Spray liquid leaves a drone's tank through a threaded spout that points down. This fitting closes the spout, holds a strainer in it and carries the shut-off valve.

- Spout: 32 mm outside, 20 mm bore, 17 mm long. Its end is rounded by 2 mm at the outer edge. Its thread has a pitch of 5 mm, a crest 36 mm across and 1 mm wide, 30° flanks and two turns, starting 3.2 mm from the tank.
- Gasket: a rubber ring 33 x 19 mm, 3 mm thick, squeezed to 2.6 mm on the spout's end.
- Strainer: its rim, 26 mm across and 1.5 mm thick, lies under the gasket.
- Valve: a G1/4 male stem 11 mm long, on a sealing washer 18 mm across that is 1.2 mm thick when squeezed.
- To keep the valve off the ground, the fitting may reach 18 mm below the spout's end.
- Pressure is about 0.05 bar; the liquid is crop chemicals.
- It is removed with a spanner for cleaning. 300 a year.

Three parts seal here in a short height: spout, strainer and valve. One piece of polypropylene, turned from bar, takes them all and resists the chemicals.

From above, a 14 mm deep hollow has the spout's thread, with 0.8 mm of play for a moulded neck, and a seat that grips the gasket's edge. Below it, a recess 26 mm wide and 1.5 mm deep holds the strainer's rim flush, so one gasket seals the joint and clamps the strainer. Outside the recess, the spout's flat end presses the gasket on the floor over a ring 1 mm wide, which is enough at 0.05 bar.

The floor is 13 mm thick. Under the recess, 11.5 mm remain for the G1/4 port. The valve's stem enters 9.8 mm after its washer, so it doesn't touch the strainer. The nut ends 15.6 mm below the spout, inside the 18 mm allowed.

The body is 50 mm across. Its upper 14 mm are milled to a hexagon of 46 mm, which leaves 4.5 mm of wall behind the thread. The lower edge has a 6 mm bevel.

The model, in build123d:

```python
"""Outlet nut. Screws on the spout; the strainer's rim lies under its gasket, and the valve hangs below.
z = 0 is its lower face, where the valve's washer lies, and z points up to the tank."""

import math
from build123d import *

def tan(angle):
    return math.tan(math.radians(angle))


UP = (Align.CENTER, Align.CENTER, Align.MIN)
DOWN = (Align.CENTER, Align.CENTER, Align.MAX)
SPOUT_D = 32
NECK_H = 17
THREAD_PITCH = 5
THREAD_DEPTH = 2
THREAD_TIP = 1
THREAD_FLANK = 30
THREAD_START = 3.2
THREAD_PLAY, GROOVE_TIP, RUN_OUT, GASKET_SEAT, CAP_TURNS = 0.8, 1.2, 4, 1.5, 3
OUTLET_SEAL = 2.6
OUTLET_D, OUTLET_H, OUTLET_DEPTH, OUTLET_CONE, OUTLET_FLATS = 50, 27, 14, 6, 46
STRAINER_RIM = 26
STRAINER_SEAT = 1.5
G14 = 13.16


def both_sides(points):
    """An outline from its half on +y."""
    return [*points, *((x, -y) for x, y in reversed(points))]


def thread_turn(root, tip):
    """One turn of a neck's thread, from z = 0 and sunk a little into this diameter."""
    foot, crest = root / 2 - 0.3, root / 2 + THREAD_DEPTH
    with BuildPart() as turn:
        with BuildLine():
            Helix(THREAD_PITCH, THREAD_PITCH, crest)
        with BuildSketch(Plane.XZ):
            Polygon(*both_sides([(crest, tip / 2), (foot, tip / 2 + (crest - foot) * tan(THREAD_FLANK))]), align=None)
        sweep(is_frenet=True)
    return turn.part


def groove_start(seal):
    """Where the nut's groove begins, from its floor: the gasket presses the nut away from the tank until the flanks bear."""
    return THREAD_START + (GROOVE_TIP - THREAD_TIP + THREAD_PLAY * tan(THREAD_FLANK)) / 2 - NECK_H - seal


def run_out(diameter):
    """The diameter of the relief behind the nut's thread."""
    return diameter + THREAD_PLAY + 2 * THREAD_DEPTH + 0.2


def neck_room(diameter, depth, seal):
    """The nut's hollow for this neck, drawn upside down under its floor at z = 0: the thread, its relief, and the gasket's seat."""
    groove = thread_turn(diameter + THREAD_PLAY, GROOVE_TIP)
    with BuildPart() as room:
        add([Pos(0, 0, groove_start(seal) + k * THREAD_PITCH) * groove for k in range(-1, CAP_TURNS)])
        split(bisect_by=Plane.XY.offset(-GASKET_SEAT - RUN_OUT / 2), keep=Keep.BOTTOM)
        Cylinder((diameter + THREAD_PLAY) / 2, 2 * depth, align=DOWN)
        with Locations((0, 0, -GASKET_SEAT)):
            Cylinder(run_out(diameter) / 2, RUN_OUT, align=DOWN)
    return room.part


room = Pos(0, 0, OUTLET_H - OUTLET_DEPTH) * Rot(180, 0, 0) * neck_room(SPOUT_D, OUTLET_DEPTH, OUTLET_SEAL)
with BuildPart() as nut:
    Cylinder(OUTLET_D / 2, OUTLET_H, align=UP)
    chamfer(nut.edges().sort_by(Axis.Z)[0], OUTLET_CONE)
    with BuildSketch(Plane.XY.offset(OUTLET_H)):
        Circle(OUTLET_D)
        RegularPolygon(OUTLET_FLATS / 2, 6, major_radius=False, mode=Mode.SUBTRACT)
    extrude(amount=-OUTLET_DEPTH, mode=Mode.SUBTRACT)
    add(room, mode=Mode.SUBTRACT)
    with Locations((0, 0, OUTLET_H)):
        Hole(STRAINER_RIM / 2, OUTLET_DEPTH + STRAINER_SEAT)
        Hole(G14 / 2)

result = nut.part
```
